Please close the underside of a drone's right rear arm. Motor wires lie inside, and the open channel twists too easily.

Origin on the fold axis; x out along the arm, y forward, z up from the underside of the hinge knuckle. The channel is 9.6 wide about y −0.5, with 0.9 walls and its top at z 9.1. Its lower edge is at z 0 as far as x 15, slopes to z −1.2 at x 16.2 and runs on level. It ends in a round motor pod of radius 9.3 at (75.7, −1.6).

In the pod, bosses with 1.1 mm pilot bores end at z 0, at (78.1, −6.4) and (79.2, 2.5). Inboard of x 15 a fork face passes at z −0.2. The rotor lifts up to 1.8 N. Yearly number: 50,000.

Closing a thin-walled channel turns it into a box, which here is about a hundred times stiffer in torsion. That only works if the joint carries shear along its whole length. So two ribs, 0.9 mm wide and 1.5 high, run from x 20 to x 60 along the inside of the walls, as bonding faces.

The strip itself is 1.2 mm thick, from z −1.2 to −2.4, and follows the outline of arm and pod. Its lower edges are chamfered by 0.7 mm.

Near the hinge it can't stay that low, because the fork passes just under z 0. It steps up into a tongue, 7.5 mm wide and 1.2 thick, which runs inside the channel to x 8.8 and covers the wires there.

Two raised bosses meet the arm's bosses at z 0. Wells of 3.1 mm sink the screw heads below the surface.

I mould it in PA6-GF30 for stiffness; a plain two-plate tool makes it, gated at the tongue.

CAD program (build123d, mm):

```python
"""Rear strip right."""

import functools
import math
from build123d import *

SIDES = (1, -1)
THIN = 1.0
DRAFT = 1.0
FAR = 200  # reach of cutting blocks
ST14 = (1.4, 2.7, 1.16, 1.1, 1.6)
SHANK, HEAD, HEAD_H, PILOT, CLEAR = range(5)
FRONT_JAW_Z = 33.5
KNUCKLE_R = 7.4
KNUCKLE_H = 10
FORK_PLAY = 0.2
ARM_W = 9.6
ARM_WALL = 0.9
ARM_EDGE = 0.7
POD_R = 9.3
POD_BLEND = 7
STRIP_T = 1.2
TONGUE_X = 8.8
POD_SCREW, POD_WELL_D, POD_WELL_H, POD_BOSS_H = (3, 4.5), 3.1, 1.5, 2.4
FRONT = dict(motor=(79.5, -8.4), beam_y=-5.2, bottom=-0.7, top=9.5, pod_top=7.9, step=19, pod_turn=-16, window=180, window_h=4.6)
REAR = dict(motor=(75.7, 1.6), beam_y=0.5, bottom=-2.4, top=9.1, pod_top=7, step=15, pod_turn=7, window=-132, window_h=3.4)
GUSSET_X, HEEL_X = 13, 4
LAP = (0.9, 1.5)  # ribs of the closing strip, glued to the arm's walls
GROOVE_XS, GROOVE_W, GROOVE_DEPTH, GROOVE_SLANT = (56.4, 62.6), 0.5, 0.25, 10
LEG_TIP, LEG_KNEE = (0.8, 6.4, 10.2, 8), (FRONT_JAW_Z + FORK_PLAY + FRONT["bottom"] + STRIP_T, 5.7, 12.2, 11)
LEG_CREASE = (36.3, 5.75, 12.15, 10.9)
LEG_EDGE, LEG_HOLLOW_Z = 0.7, 6
LEG_PAD = 1  # the floor is doubled from the leg to this far past the motor's axis
CUT = Mode.SUBTRACT
ASIDE = Mode.PRIVATE


def turned(point, angle, about=(0, 0)):
    c, s = math.cos(math.radians(angle)), math.sin(math.radians(angle))
    return (about[0] + c * point[0] - s * point[1], about[1] + s * point[0] + c * point[1])


def upright(face):
    return face if face.normal_at().Z > 0 else -face


def outline(points, radius=0):
    face = upright(Face(Wire.make_polygon(points)))
    return face.fillet_2d(radius, face.vertices()) if radius else face


def box_outline(w, h, at=(0, 0), radius=0):
    return outline([(at[0] + i * w / 2, at[1] + j * h / 2) for i, j in ((-1, -1), (1, -1), (1, 1), (-1, 1))], radius)


def disc(d, at=(0, 0)):
    return Face(Wire.make_circle(d / 2, Plane((*at, 0))))


def inset(face, by):
    return Face(face.outer_wire().offset_2d(-by, Kind.INTERSECTION))


def raised(sketch, z0, z1, draft=0, mode=Mode.ADD, on=Plane.XY):
    """Extrudes a sketch on a plane from level z0 to z1; draft narrows it on the way, or widens it if negative."""
    faces, height = sketch if isinstance(sketch, list) else sketch.faces(), abs(z1 - z0)
    if draft < 0:
        return raised([inset(f, height * math.tan(math.radians(draft))) for f in faces], z1, z0, -draft, mode, on)
    solids = [Solid.extrude_taper(upright(f), (0, 0, height), draft) if draft else Solid.extrude(f, (0, 0, height)) for f in faces]
    solids = [(s if s.center().Z * (z1 - z0) > 0 else s.mirror(Plane.XY)).moved(on.offset(z0).location) for s in solids]
    if mode != ASIDE:
        return add(solids, mode=mode)
    return solids[0] if len(solids) == 1 else Compound(solids)


def pegs(places, d, z0, z1, draft=0, mode=Mode.ADD, on=Plane.XY):
    """Round bosses or holes of diameter d at level z0, which draft narrows toward z1."""
    tip, way = d / 2 - abs(z1 - z0) * math.tan(math.radians(draft)), on.z_dir * math.copysign(1, z1 - z0)
    seats = [Plane(on.from_local_coords((*p, z0)), z_dir=way) for p in places]
    solids = [Solid.make_cone(d / 2, tip, abs(z1 - z0), s) if draft else Solid.make_cylinder(d / 2, abs(z1 - z0), s) for s in seats]
    return solids if mode == ASIDE else add(solids, mode=mode)


def arm_of(front):
    return FRONT if front else REAR


def seam_line(front):
    """The lower edge of an arm's walls (x, z): level with the knuckle, then on the closing strip."""
    arm = arm_of(front)
    seam = arm["bottom"] + STRIP_T
    return [(-FAR, 0), (arm["step"], 0), (arm["step"] + max(-seam, 0), seam), (FAR, seam)]


def tangent_point(point, way):
    """Where a line from the point touches the knuckle."""
    angle = math.degrees(math.atan2(point[1], point[0]) + way * math.acos(KNUCKLE_R / math.hypot(*point)))
    return turned((KNUCKLE_R, 0), angle)


def root_corners(front):
    """The beam's outline from its far end round the root: the front beam passes ahead of its pivot, on a heel and a gusset."""
    arm = arm_of(front)
    low, high, end = arm["beam_y"] - ARM_W / 2, arm["beam_y"] + ARM_W / 2, arm["motor"][0]
    if not front:
        return [(end, high), (0, high), (0, low), (end, low)]
    return [(end, high), (GUSSET_X, high), tangent_point((GUSSET_X, high), 1), (0, 0), tangent_point((HEEL_X, low), -1), (HEEL_X, low), (end, low)]


@functools.cache
def arm_plan(front):
    motor = arm_of(front)["motor"]
    with BuildSketch() as plan:
        add(outline(root_corners(front)))
        Circle(KNUCKLE_R)
        with Locations(Location(motor, 180)):
            Circle(POD_R)
        fillet([v for v in plan.vertices() if abs(math.dist((v.X, v.Y), motor) - POD_R) < 0.01], POD_BLEND)
    return plan.face()


def pod_points(front, points):
    """Points given in the pod's own directions, which follow the leg."""
    arm = arm_of(front)
    return [turned(p, arm["pod_turn"], arm["motor"]) for p in points]


def pod_screws(front):
    return pod_points(front, [(POD_SCREW[0], side * POD_SCREW[1]) for side in SIDES])


def leg_loft(sections, wall=0):
    faces = [box_outline(outer - inner - 2 * wall, w - 2 * wall, ((inner + outer) / 2, 0), 0.3 if wall > 0 else LEG_EDGE - wall) for z, inner, outer, w in sections]
    place = Location((*FRONT["motor"], -FRONT_JAW_Z - FORK_PLAY), FRONT["pod_turn"])
    return Solid.make_loft([(place * Pos(0, 0, s[0]) * f).outer_wire() for f, s in zip(faces, sections)], ruled=True)


def leg_section(z):
    end = LEG_TIP if z < LEG_KNEE[0] else LEG_CREASE
    return tuple(a + (z - LEG_KNEE[0]) / (end[0] - LEG_KNEE[0]) * (b - a) for a, b in zip(LEG_KNEE, end))


def leg_hollow(wall=THIN):
    return leg_loft([leg_section(LEG_HOLLOW_Z - THIN + wall), LEG_CREASE], wall)


def grooves(z0, z1, plan_inset):
    """The two grooves round a front arm."""
    slant = math.tan(math.radians(GROOVE_SLANT)) * ARM_W
    bands = [outline([(x + i * GROOVE_W / 2 + j * slant, FRONT["beam_y"] + j * ARM_W) for i, j in ((-1, -1), (1, -1), (1, 1), (-1, 1))]) for x in GROOVE_XS]
    keep = raised(box_outline(FAR, ARM_W - 2 * GROOVE_DEPTH, (0, FRONT["beam_y"])), z0, z1, plan_inset, ASIDE)
    return raised(bands, -2, KNUCKLE_H + 1, mode=ASIDE).cut(keep)


@functools.cache
def left_strip(front):
    """Glued in, it closes the wire channel to a box. Its tongue lies in the fork, and the front one carries the leg."""
    arm = arm_of(front)
    (start, seam), lane = seam_line(front)[2], ARM_W - 2 * ARM_WALL - 0.3
    with BuildPart() as p:
        raised(arm_plan(front), seam, arm["bottom"], DRAFT)
        raised(box_outline(FAR, FAR, (start + 0.1 - FAR / 2, 0)), -3, 3, mode=CUT)
        chamfer(p.faces().sort_by(Axis.Z)[0].edges(), ARM_EDGE)
        if front:
            add(grooves(arm["bottom"] + GROOVE_DEPTH, KNUCKLE_H, 0), mode=CUT)
            add(leg_loft([LEG_TIP, LEG_KNEE, LEG_CREASE]))
            add(leg_hollow(), mode=CUT)
            pad = outline(pod_points(front, [(x, side * POD_R) for x, side in ((-LEG_PAD, -1), (LEG_KNEE[1] + THIN / 2, -1), (LEG_KNEE[1] + THIN / 2, 1), (-LEG_PAD, 1))]))
            raised((pad & disc(2 * (POD_R - ARM_WALL - 0.25), arm["motor"])).faces(), seam, arm["bottom"] + POD_BOSS_H)
            raised(outline(pod_points(front, [(4, -3), (8, -3), (8, 3), (4, 3)])), arm["bottom"] + POD_BOSS_H, KNUCKLE_H, mode=CUT)
        tongue = [(TONGUE_X, 0), (arm["step"] + 0.1, 0), *[(start + 0.1, seam)] * (seam < 0), (start + 2.5, min(seam, 0)), (arm["step"] + 1.2, STRIP_T), (TONGUE_X, STRIP_T)]
        raised(outline(tongue), -arm["beam_y"] - lane / 2, -arm["beam_y"] + lane / 2, on=Plane.XZ)
        rib_x = (arm["step"] + 5, arm["motor"][0] - POD_R - 6)
        raised([box_outline(rib_x[1] - rib_x[0], LAP[0], (sum(rib_x) / 2, arm["beam_y"] + side * (lane - LAP[0]) / 2)) for side in SIDES], seam, seam + LAP[1])
        pegs(pod_screws(front), POD_WELL_D + 1.8, seam, arm["bottom"] + POD_BOSS_H, DRAFT)
        pegs(pod_screws(front), POD_WELL_D, arm["bottom"], arm["bottom"] + POD_WELL_H, DRAFT, CUT)
        pegs(pod_screws(front), ST14[CLEAR], -3, 4, mode=CUT)
    return p.part


part = left_strip(False)
side = -1

result = part if side > 0 else part.mirror(Plane.XZ)
```
